Under a transformer's cover hangs a long tap switch, moved by hand a few times in its life. Two brackets carry it.

- Each bracket hangs from the flat underside of a steel bar, 35 mm wide and 12 mm thick, that runs front to rear under the cover. The two bars are 260 mm apart.
- The switch's rail is 30 mm high. It lies against the bracket's front face, with shim rings between, 12 mm across and up to 2 mm thick, and is held by an M6 bolt whose axis runs front to rear, 30 mm below the bar.
- The bolt reaches 10 mm into or past the bracket's face.
- Rail holes are 6.6 mm, so both bolts must line up within 0.3 mm.
- Load: the switch's weight, under 5 kg, and 50 N along the rail.
- Immersed in hot oil.
- 2,000 a year.

The load is tiny: 50 N at 30 mm below the bar bends the bracket with about 1.3 MPa. What sizes it is the bolt's thread and the need for a true position.

A flat S235 plate, laser-cut and welded edge-on under the bar, is enough. It is 8 mm thick, which gives the M6 thread eight turns and lets the 10 mm of bolt come through. A tapped plate also spares the fitter a loose nut behind the rail.

The width is 30 mm, inside the bar's 35, so there is room for a weld on every side. The plate is 45 mm high: 30 from the bar to the hole, and 15 below it, level with the rail's lower edge. The rail bears on the shims round the bolt, and on the plate itself only where no shim is needed. The two lower corners are rounded to 8 mm.

The hole is drilled and tapped only after welding. Weld shrinkage could otherwise shift the two threads by more than the 0.3 mm that the rail's holes forgive. Paint leaves the thread free.

The part in CadQuery (millimetres):

```python
"""Switch bracket. The origin is on the bolt's axis, at the front face; z points up, y to the rear, and the bar's underside lies at z = 30."""

import cadquery as cq

RIM_Z = 720
STOP = 6  # from the tank's rim up to the cover's underside
CEILING_Z = RIM_Z + STOP
RIB_T = 12
RIB_Z = CEILING_Z - RIB_T
RIB_BRACKET_W, RIB_BRACKET_T, RIB_BRACKET_R = 30, 8, 8  # the bracket's width, thickness and lower corners' radius
TAP_Z = 684

thread_d = 6
z = TAP_Z

half = RIB_BRACKET_W / 2
piece = (
    cq.Workplane("XZ")
    .polyline([(-half, -half), (half, -half), (half, RIB_Z - z), (-half, RIB_Z - z)])
    .close()
    .extrude(-RIB_BRACKET_T)
    .edges("|Y")
    .edges("<Z")
    .fillet(RIB_BRACKET_R)
    .faces("<Y")
    .workplane(origin=(0, 0, 0))
    .hole(thread_d)
)

result = piece
```
